Please design the cap that closes the back of a robot's elbow against foam beads and fingers. It comes off for servicing.

Datum: the housing's flat back, with the elbow axis as zero height and the middle as zero width. Four M4 threads: 49 mm to each side, at heights 93 and -2.

Inside stands a 6 mm plate that reaches 54 mm to one side and from height 3 to 98. A connector and a loop of leads come out to 35.2 mm from the back, the connector between 20 and 46 mm to the other side and heights 22 to 86. A belt runs under them. Nothing inside may touch the cover.

It carries no load except a knock or a leaning hand. Cap screws with 7 mm heads are used, and they mustn't stand proud or loosen. The material must be flame retardant. We build 1,000 a year.

A closed hood with sunk screws, 1,000 times a year, suits injection moulding in flame-retardant ABS.

The hood is 116 x 114 mm at its rim and 41 mm deep. With a 2.5 mm wall that leaves 38.5 mm inside, 3.3 over the leads' 35.2. A hand that leans on the end with 100 N dishes it by 1.4 mm if its edges are held fast, and by 2.9 mm if they can tilt (0.073 and 0.153 x 100 N x 83² / (2300 MPa x 2.5³)). A hood 38 mm deep would leave only 0.3 mm, and be pressed onto the leads and the connector. Level with the plate's top the inside is 55 mm to each side, which clears the plate by 1 mm. Toward the end the hood tapers to 110 x 86 mm. Most of that is at the bottom, where only the flat plate stands behind the housing, and all sides leave the mould freely. The sloping bottom wall is 2.1 mm thick, measured square to its face.

Each screw lies in a slot open to the cover's side, so a straight key reaches it and the head stays inside the outline. The slot's floor is 2.5 mm and has a 6 mm hole for a metal sleeve. The sleeve takes the screw's preload, since ABS would creep under it and let the screw loosen.

CAD program (CadQuery, mm):

```python
"""Elbow cover."""

import math
import cadquery as cq

DRAFT = 1.5
HEAD = {3: (5.5, 2.5), 4: (7, 3), 5: (8.5, 4), 6: (10, 5), 8: (13, 6), 10: (16, 8)}  # ISO 4762: head, key
LIMITERS = {3: (4.5, 6), 4: (6, 7.5)}
ELBOW_COVER = 41  # its end clears the leads by 3.3, since a leaning hand dishes it by up to 2.9
ELBOW_HOOD = ((58, -12, 102), (55, 13, 99))  # the cover at its rim and its end: half width, bottom, top
COVER_FLOOR = 2.5

wall = 2.5
screw = 4
notches = [(49, 93, 45), (-49, 93, 135), (49, -2, -45), (-49, -2, 225)]


def upright(size, r, z, inset=0):
    """An oblong from its half width, bottom and top."""
    half, bottom, top = size
    sketch = cq.Sketch().rect(2 * (half - inset), top - bottom - 2 * inset).vertices().fillet(r - inset).reset()
    return sketch.moved(cq.Location((0, (bottom + top) / 2, z)))


def hood(low, high, height, radius, edge, inset):
    """A body that tapers from one oblong (half width, bottom, top) to another."""
    sections = []
    for share in (0, 1 - inset / height):
        size = [a + (b - a) * share for a, b in zip(low, high)]
        sections.append(upright(size, radius, height * share, inset))
    return (
        cq.Workplane("XY")
        .placeSketch(*sections)
        .loft(ruled=True)
        .faces(">Z")
        .edges()
        .fillet(edge - inset)
    )


def notch(x, y, heading, inset):
    """The slot that a screw's head lies in, open to the cover's side; with inset, the wall round it as well."""
    r, low, high = HEAD[screw][0] / 2 + 0.5 + inset, COVER_FLOOR - 2 * inset, 50
    wide = r + (high - COVER_FLOOR) * math.tan(math.radians(DRAFT))
    run, far = 20, wide + 2

    # the straight sides touch both end arcs
    c = (wide - far) / run
    s = math.sqrt(1 - c * c)
    way = math.radians(heading)
    place = cq.Plane(origin=(x, y, high), xDir=(math.cos(way), math.sin(way), 0), normal=(0, 0, -1))
    return (
        cq.Workplane(place)
        .moveTo(wide * c, -wide * s)
        .lineTo(run + far * c, -far * s)
        .threePointArc((run + far, 0), (run + far * c, far * s))
        .lineTo(wide * c, wide * s)
        .threePointArc((-wide, 0), (wide * c, -wide * s))
        .close()
        .extrude(high - low, taper=DRAFT)
    )


def cover_body(inset=0):
    body = hood(*ELBOW_HOOD, ELBOW_COVER, 14, 9, inset)
    for place in notches:
        body = body.cut(notch(*place, inset))
    return body


screw_holes = (
    cq.Workplane("XY")
    .pushPoints([(x, y) for x, y, _ in notches])
    .circle(LIMITERS[screw][0] / 2)
    .extrude(COVER_FLOOR)
)

result = cover_body().cut(cover_body(wall)).cut(screw_holes)
```
